The legs of a drone are clamped at the top to its hub. Lower down, this part ties one to the side of the battery bay, so that a landing does not spread it.

- Leg: carbon tube, 25 mm within 0.05, leaning 15° with its foot outboard.
- Bay wall: upright, 48 mm from the leg's axis, measured square to the leg.
- Where that line meets the wall are two M4 threads, 21 mm each side of it along the wall. Their screws come in level, from outboard, with the leg in place.
- The part must grip the leg, and let it be removed.
- Whatever tightens it must be reached from one side along the bay.
- Pull in a landing: about 0.8 kN, away from the wall.
- Outdoors; 200 a year of this hand.

A landing pushes the foot outwards, so the brace works in tension. A straight arm, 14 × 16 mm, runs square from the leg to the wall and sees only 800 / 224 = 3.6 MPa.

At the wall it ends in a foot cut at the leg's 15°, 53 mm wide and 7 mm thick. Each screw pulls 400 N at 14 mm from the arm's side: 5,600 / 131 mm³ = 43 MPa. The screws pass 5.5 mm outside the collar, measured to their axes, so a driver gets by.

The collar is 31 mm outside and 16 mm long. Its bore of 25.1 mm takes the largest tube and still closes on the smallest. A 1.2 mm slit through an ear on the outboard side is drawn together by one M4 screw, threaded in the far cheek. This grips carbon without drilling it. The grip is to be tested.

6061 is strong enough here. Wet carbon corrodes bare aluminium, so the brace is anodised and its bore primed with epoxy; the 25.1 mm hold for the finished bore. The outline and bore are milled from plate, then the foot from both sides.

The model, in CadQuery:

```python
"""Leg brace. The origin lies on the leg's axis and z runs up the leg, so the bay's wall, toward -x, leans 15 degrees here."""

import math
import cadquery as cq


def sin(degrees):
    return math.sin(math.radians(degrees))


def cos(degrees):
    return math.cos(math.radians(degrees))


def tan(degrees):
    return math.tan(math.radians(degrees))


CLEAR = {2.5: 2.9, 3: 3.4, 4: 4.5, 5: 5.5}  # ISO 273 medium
LEAD_IN = 0.5
SLIT = 1.2
PINCH_PLAY = 0.1  # of a pinched bore without glue, on tube that is sanded to within 0.05
LEG_D = 25
LEG_LEAN = 15
LEG_BORE = LEG_D + PINCH_PLAY
SKID_X = 283
FOAM_D = 36
SKID_Z = FOAM_D / 2
CUFF_D, EAR_W, EAR_X, EAR_BOLT_X, CUFF_BLEND, CUFF_SLIT_X = 31, 13, 25, 20.5, 3.5, 11
BRACE_Z = 472
BRACE_T = 16
BRACE_W = 14
BRACE_FOOT_T = 7
BRACE_FOOT_W = 53
BRACE_BOLT_Y = 21
BRACE_S = (BRACE_Z - SKID_Z) / cos(LEG_LEAN)
BAY_W = 230
BRACE_REACH = (SKID_X - BRACE_S * sin(LEG_LEAN) - BAY_W / 2) / cos(LEG_LEAN)


def cuff(reach):
    """A collar for the leg with its pinch ear toward +x, and an arm of that reach toward -x."""
    ear = (
        cq.Workplane("XY")
        .center(EAR_X / 2, 0)
        .rect(EAR_X, EAR_W)
        .extrude(BRACE_T / 2, both=True)
        .edges("|Z and >X")
        .fillet(1.5)
    )
    arm = cq.Workplane("XY").center(-reach / 2, 0).rect(reach, BRACE_W).extrude(BRACE_T / 2, both=True)
    return (
        cq.Workplane("XY")
        .circle(CUFF_D / 2)
        .extrude(BRACE_T / 2, both=True)
        .union(ear)
        .union(arm)
        .edges("|Z")
        .filter(lambda e: abs(math.hypot(e.Center().x, e.Center().y) - CUFF_D / 2) < 0.01 and abs(e.Center().y) > 1)
        .fillet(CUFF_BLEND)
    )


LEVEL = (cos(LEG_LEAN), 0, -sin(LEG_LEAN))

# The arm ends inside the leaning foot
foot = (
    cq.Workplane("XZ")
    .polyline([
        (x / cos(LEG_LEAN) + s * BRACE_T / 2 * tan(LEG_LEAN) - BRACE_REACH, s * BRACE_T / 2)
        for x, s in ((0, 1), (0, -1), (BRACE_FOOT_T, -1), (BRACE_FOOT_T, 1))
    ])
    .close()
    .extrude(BRACE_FOOT_W / 2, both=True)
)
brace = (
    cuff(BRACE_REACH - BRACE_FOOT_T / 2)
    .union(foot)
    .faces(">Z")
    .workplane(origin=(0, 0, 0))
    .cskHole(LEG_BORE, LEG_BORE + 2 * LEAD_IN, 90)
)

foot_holes = (
    cq.Workplane(cq.Plane(origin=(-BRACE_REACH, 0, 0), xDir=(0, 1, 0), normal=LEVEL))
    .pushPoints([(BRACE_BOLT_Y, 0), (-BRACE_BOLT_Y, 0)])
    .circle(CLEAR[4] / 2)
    .extrude(BRACE_FOOT_T)
)

# Clear through the near cheek and tapped in the far one
pinch_clear = cq.Workplane("XZ").center(EAR_BOLT_X, 0).circle(CLEAR[4] / 2).extrude(EAR_W / 2)
pinch_tapped = cq.Workplane("XZ").center(EAR_BOLT_X, 0).circle(4 / 2).extrude(-EAR_W / 2)

slit = cq.Workplane("XY").box(EAR_X, SLIT, 2 * BRACE_T, centered=(False, True, True)).translate((CUFF_SLIT_X, 0, 0))

result = brace.cut(foot_holes).cut(pinch_clear).cut(pinch_tapped).cut(slit)
```
